The head end of a toy handset is closed from below by this part, which also holds the switch contacts up in place.

- Datum: the middle of the head end, at the underside; x toward the tail, z up.
- The shell above is 34 mm wide, with 5 mm corners and 1.5 mm walls, and ends at z = 4.
- A boss in the shell ends at (11, 0, 12) and takes a 2 mm tapping screw up to 9 mm deep.
- The plus contact's underside is at z = 15.35: a bar across x = 17.9, with a finger under each button at (12, ±7.3). Each button presses with about 2 N.
- The minus contact's underside, at z = 17.6, can be reached through a 1.5 mm hole in the plus bar at (17.9, 0).
- The cell cover starts at x = 21.5. Its tongue, 6 mm wide, hooks over this part's floor with its underside at z = 1.65.
- 50,000 a year.

Both contacts can be clamped by the one screw that closes the case. A wall 1.1 mm thick rises under the plus bar, with crossed ribs under the two fingers to take the 2 N of each button. A 1 mm spigot on the wall passes through the bar's hole and pushes up the minus contact. As drawn, both reach 0.03 mm further than the contacts' undersides. The mouldings scatter by more than that, about 0.05 mm each for cap and shell, so a contact can be left with up to 0.07 mm of play. I accept that: the shell's studs reach 0.7 mm below each contact, so it can't slip off them, and a pressed finger still comes to rest on its ribs.

The shell's boss ends 12 mm up. I sink the screw's seat 10.2 mm into a boss of the cap, and an 8 mm screw then bites 6.2 mm.

The cap is moulded in ABS and parted at its rim. The ribs are nearly 14 mm tall, so they thicken toward the floor to draw from the core. The floor is 1.5 mm, which leaves the cover's tongue 0.15 mm. Small guides at the sides enter the shell and line up the seam.

The model, in CadQuery:

```python
"""Handset cap. A wall and crossed ribs back the plus contact, and a spigot keeps the minus contact on its studs."""

import math
import cadquery as cq

DRAFT, FINE_DRAFT = 1, 0.6
SCREW_D = 2
CLEAR_D = 2.2
HEAD_D = 1.9 * SCREW_D
HAND_L, HAND_W, HAND_R, HAND_WALL, HAND_EDGE = 84, 34, 5, 1.5, 2
HAND_SEAM = 4
COVER_X = 21.5
BUTTON_X = 12
BUTTON_Y = 7.3
RIB_T = 1.2
HAND_SCREW_FLOOR = 1.8
CAP_SCREW = (11, 0, 12)
CAP_SEAT = CAP_SCREW[2] - HAND_SCREW_FLOOR
STUD_HOLE_D = 1.5
STUD_LEAD = 0.3
PROP_T = 1.1
SPIGOT_D = 1
PINCH = 0.03
LEAF_T = 0.15
LEAF_X = 3.4
LEAF_Z = 16.5
LEAF_FLAT = 1.8
LEAF_RISE = 3
LEAF_BEND_R = 1
CONTACT_T = 0.4
BAR_X = 17.9
FINGER_X = 10
FINGER_W = 4
POINT_D, REST_POINT_H, MAKE_POINT_H = 0.8, 0.4, 0.6  # the embossed points that the leaves touch
MAKE_STUDS = 27


def tan(angle):
    return math.tan(math.radians(angle))


SIDES = (-1, 1)
STANDING = (True, True, False)
LEAF_BEND_X = LEAF_X + LEAF_FLAT + LEAF_BEND_R * tan(LEAF_RISE / 2)
REST_Z = LEAF_Z + (BAR_X + POINT_D / 2 - LEAF_BEND_X) * tan(LEAF_RISE) + REST_POINT_H + CONTACT_T  # upper faces of the two bars
MAKE_Z = LEAF_Z - LEAF_T - MAKE_POINT_H  # a pressed leaf lies on the point under its button, which then bears the finger


def handset_plan(inset):
    return (
        cq.Sketch()
        .rect(HAND_L - 2 * inset, HAND_W - 2 * inset)
        .vertices()
        .fillet(HAND_R - inset)
    )


def tray_form(inset):
    """The outside of cap and cover together (inset 0), or the room in them."""
    height = HAND_SEAM - inset
    bottom = handset_plan(inset + height * tan(DRAFT))
    top = handset_plan(inset).moved(cq.Location(cq.Vector(0, 0, height)))
    return (
        cq.Workplane("XY", origin=(HAND_L / 2, 0, inset))
        .placeSketch(bottom, top)
        .loft()
        .faces("<Z")
        .edges()
        .fillet(HAND_EDGE - inset)
    )


def screw_well(screw, seat):
    return (
        cq.Workplane("XY", origin=(screw[0], screw[1], 0))
        .circle((HEAD_D + 0.6) / 2)
        .extrude(seat, taper=FINE_DRAFT)
    )


def tray(start, end, screw, seat, floor, guides):
    """The part of the underside between two x, with a screw's seat sunk in a boss, and guides that enter the body."""
    inside = HAND_W / 2 - HAND_WALL
    span = (
        cq.Workplane("XZ")
        .polyline([(start, 0), (end - HAND_SEAM * tan(DRAFT), 0), (end, HAND_SEAM), (start, HAND_SEAM)])
        .close()
        .extrude(HAND_W, both=True)
    )
    boss = (
        cq.Workplane("XY", origin=(screw[0], screw[1], HAND_WALL))
        .circle(HEAD_D / 2 + 1.5)
        .extrude(seat + floor - HAND_WALL, taper=FINE_DRAFT)
    )
    part = (
        tray_form(0)
        .cut(tray_form(HAND_WALL))
        .intersect(span)
        .union(boss)
        .cut(screw_well(screw, seat))
    )
    for x in guides:
        for side in SIDES:
            part = part.union(
                cq.Workplane("XY", origin=(x, side * (inside - 0.5), HAND_WALL))
                .box(RIB_T, 2, HAND_SEAM - HAND_WALL, centered=STANDING)
            ).union(
                cq.Workplane("XY", origin=(x, side * (inside - 0.8), HAND_SEAM))
                .box(RIB_T, 1.3, RIB_T, centered=STANDING)
            )
    return part


plus, minus = MAKE_Z - CONTACT_T + PINCH, REST_Z - CONTACT_T + PINCH
cap = tray(-1, COVER_X - 0.1, CAP_SCREW, CAP_SEAT, HAND_SCREW_FLOOR, (HAND_R + 2, BAR_X - 3))
cap = cap.cut(cq.Workplane("XY", origin=CAP_SCREW).circle(CLEAR_D / 2).extrude(-CAP_SCREW[2]))

ribs = [((FINGER_X + BAR_X) / 2, side * BUTTON_Y, BAR_X - FINGER_X, PROP_T) for side in SIDES]
ribs += [(BUTTON_X, side * BUTTON_Y, PROP_T, FINGER_W) for side in SIDES]
rib_h = plus - HAND_WALL
spread = 2 * rib_h * tan(FINE_DRAFT)  # the ribs are widest at the foot
for x, y, length, width in ribs + [(BAR_X, 0, PROP_T, MAKE_STUDS - 2 * STUD_HOLE_D + 1)]:
    cap = cap.union(
        cq.Workplane("XY", origin=(x, y, HAND_WALL))
        .rect(length + spread, width + spread)
        .extrude(rib_h, taper=FINE_DRAFT)
    )

spigot = (
    cq.Workplane("XY", origin=(BAR_X, 0, plus))
    .circle(SPIGOT_D / 2)
    .extrude(minus - plus)
    .faces(">Z")
    .edges()
    .chamfer(STUD_LEAD / 2)
)

result = cap.union(spigot)
```
